Halfway up our robot arm one harness ends and the next plugs in. A carrier is needed for the connectors, in a shallow pocket under a cover. Positions are (across, along) in mm from the elbow motor's axis.

- Two twin sockets at (±22.5, 56): feet 44 mm across and 16 mm along, M3 screws 36 mm apart across. Their plugs enter from the far end, parallel to the floor.
- Air coupling block at (0, 28): feet 36 mm across, M3 screws 28 mm apart.
- Two hexagon posts, 8 mm high with M3 threads, at (±37, 76).

Three leads, up to 4 mm thick, pass between the carrier and the floor. The pocket walls leave 47 mm on each side of the centre line. The connectors weigh 30 g together and are plugged by hand while the fitter steadies them. The place is dry. One per arm, 300 a year.

The leads below need a clear floor, so the connectors ride on one flat plate across the two posts. It is laser-cut from 3 mm DC01 and tapped in a jig.

The sockets set the width. Their feet lie side by side with 1 mm between them and reach 44.5 mm from the centre line. The plate reaches about 46 mm there, inside the 47 mm limit. Toward the air block it narrows, since nothing needs the corners.

Six M3 threads take the connectors. Each has 3 mm of steel, six turns, which suits 30 g of parts and needs no nuts where leads pass. Two 3.4 mm holes fit the posts.

Both posts stand at one end, so the plate overhangs them by 56 mm. That is acceptable for this weight as long as it is steadied during plugging. Edges are tumbled and zinc plated.

CAD program (CadQuery, mm):

```python
"""Junction plate."""

import cadquery as cq

CLEAR = {3: 3.4}  # ISO 273 medium

JUNCTION_POSTS = [(-37, 76), (37, 76)]
LEAD_SOCKET_SPAN = 18
JUNCTION_T = 3
JUNCTION_SOCKETS = {"J5": (22.5, 56), "J6": (-22.5, 56)}
UNION_AT = (0, 28)
UNION_SPAN = 14
JUNCTION_EDGE = [(21, 20), (46, 48), (43, 82)]
JUNCTION_CORNER_R = 5
JUNCTION_SCREWS = [
    *((UNION_AT[0] + dx, UNION_AT[1]) for dx in (UNION_SPAN, -UNION_SPAN)),
    *((u + dx, v) for u, v in JUNCTION_SOCKETS.values() for dx in (LEAD_SOCKET_SPAN, -LEAD_SOCKET_SPAN)),
]

blank = (
    cq.Workplane("XY")
    .polyline([*JUNCTION_EDGE, *((-u, v) for u, v in JUNCTION_EDGE[::-1])])
    .close()
    .extrude(JUNCTION_T)
    .edges("|Z")
    .fillet(JUNCTION_CORNER_R)
)

result = (
    blank.faces(">Z")
    .workplane(origin=(0, 0, JUNCTION_T))
    .pushPoints(JUNCTION_POSTS)
    .hole(CLEAR[3])
    # M3 threads for the sockets and coupling block
    .pushPoints(JUNCTION_SCREWS)
    .hole(3)
)
```
